Close the top of a steering motor and carry its driver board.
- Datum: z = 0 at the top face of the motor housing, which is 79 outside with a bore of 60.05.
- Six M3 screws pass down on a 72 circle and hold the whole motor together.
- Upper bearing: 26 outside, 5 wide, from z = -2 to 3. It must slide in, and a spring holds it upward with 60 N.
- Windings: reach z = -2.5.
- Encoder disc: 29 in diameter, spins between z = 6.6 and 8.6, on a hub of 19.8 that starts at z = 3.
- Driver board: 64 in diameter, underside at z = 10, with three M3 screws on a 56 circle. Elsewhere its underside carries copper and must not be touched. The encoder's sensor hangs 0.9 under it, which leaves a gap of 0.5 to the disc.
- Three motor leads come up at a radius of 19, on +Y; one screw of each circle lies on +X.
- Enclosed, indoors. 1,600 a year.

The cap fixes the height of the shaft by its lip and that of the board by its pads, so the 7 between them sets the encoder's gap and is held within 0.05. The bearing seat and the pilot are turned in one set-up from 6061-T6, so that the shaft runs true to the housing's bore.

The pilot centres the cap in the housing's bore and ends just above the windings. The bearing slides in a seat of 26.02 and is pushed up against a lip at z = 3. The lip's bore of 22 clears the disc's hub by 1.1 all round. The body's top lies at z = 4.5, 2.1 under the spinning disc.

For the board, a rim is turned on top and the mill removes all of it but three pads, 7 in diameter and 5.5 high. They touch the board only at its screws. Threads 8 deep run through the pads into the body and stop short of the windings.

An 8 mm hole at the leads' radius takes a bush, so that the wires don't rub on metal.

The part in FreeCAD (millimetres):

```python
"""End cap."""

import math

import FreeCAD as App
import Part
from FreeCAD import Vector

SLIP, CLOSE, GLUE = 0.04, 0.02, 0.05  # clearance of a pilot, of a seat in which a bearing slides, and of the housing's bore, in which the stator is bonded
TIE_PCD = 72
MOTOR_D = 79
MOTOR_TOP = 204
STEER_STATOR_D = 60
UPPER_BEARING_Z = 202
END_CAP_TOP = 208.5
BOARD_Z = 214
BOARD_PCD = 56
BOARD_PAD_D = 7
LEAD_HOLE_R = 19
LEAD_HOLE_D = 8
PITCH = {2.5: 0.45, 3: 0.5, 4: 0.7, 5: 0.8, 6: 1.0, 12: 1.75}
CLEAR = {2.5: 2.9, 3: 3.4, 4: 4.5, 5: 5.5, 6: 6.6}


def turn(points):
    """Revolves a profile of (radius, z) about Z."""
    corners = [Vector(radius, 0, z) for radius, z in points]
    face = Part.Face(Part.makePolygon(corners + corners[:1]))
    return face.revolve(Vector(0, 0, 0), Vector(0, 0, 1), 360)


def circle_of(pcd, count, start=0):
    return [(pcd / 2 * math.cos(a), pcd / 2 * math.sin(a)) for a in (math.radians(start + k * 360 / count) for k in range(count))]


def holes(shape, z, points, d, depth):
    return shape.cut([Part.makeCylinder(d / 2, depth, Vector(x, y, z - depth)) for x, y in points])


def tapped(shape, z, points, d, depth):
    """Blind threads, with the tap drill two pitches deeper."""
    shape = holes(shape, z, points, d, depth)
    return holes(shape, z, points, d - PITCH[d], depth + 2 * PITCH[d])


TIE_SCREWS = circle_of(TIE_PCD, 6)
LID_SCREWS = circle_of(BOARD_PCD, 3)
SHAFT_SEAT = (26 + CLOSE) / 2  # a bearing 6803 slides in


def make_end_cap():
    """The board stands on three pads only, where it has no copper. The housing's top face, the brief's z = 0, lies at z = 204 here."""
    r, pilot, floor = MOTOR_D / 2, (STEER_STATOR_D + GLUE - SLIP) / 2, UPPER_BEARING_Z + 5
    c = 0.4  # chamfer
    cap = turn([
        (SHAFT_SEAT, UPPER_BEARING_Z + c),
        (SHAFT_SEAT + c, UPPER_BEARING_Z),
        (pilot - c, UPPER_BEARING_Z),
        (pilot, UPPER_BEARING_Z + c),
        (pilot, MOTOR_TOP),
        (r - c, MOTOR_TOP),
        (r, MOTOR_TOP + c),
        (r, END_CAP_TOP - c),
        (r - c, END_CAP_TOP),
        (11, END_CAP_TOP),
        (11, floor),
        (SHAFT_SEAT, floor),
    ])
    pads = [Part.makeCylinder(BOARD_PAD_D / 2, BOARD_Z - END_CAP_TOP, Vector(x, y, END_CAP_TOP)) for x, y in LID_SCREWS]
    cap = cap.multiFuse(pads).removeSplitter()
    cap = holes(cap, END_CAP_TOP, TIE_SCREWS, CLEAR[3], END_CAP_TOP - MOTOR_TOP)
    cap = holes(cap, END_CAP_TOP, [(0, LEAD_HOLE_R)], LEAD_HOLE_D, END_CAP_TOP - UPPER_BEARING_Z)
    cap = tapped(cap, BOARD_Z, LID_SCREWS, 3, 8)
    return cap.removeSplitter()


result = make_end_cap()
Part.show(result)
```
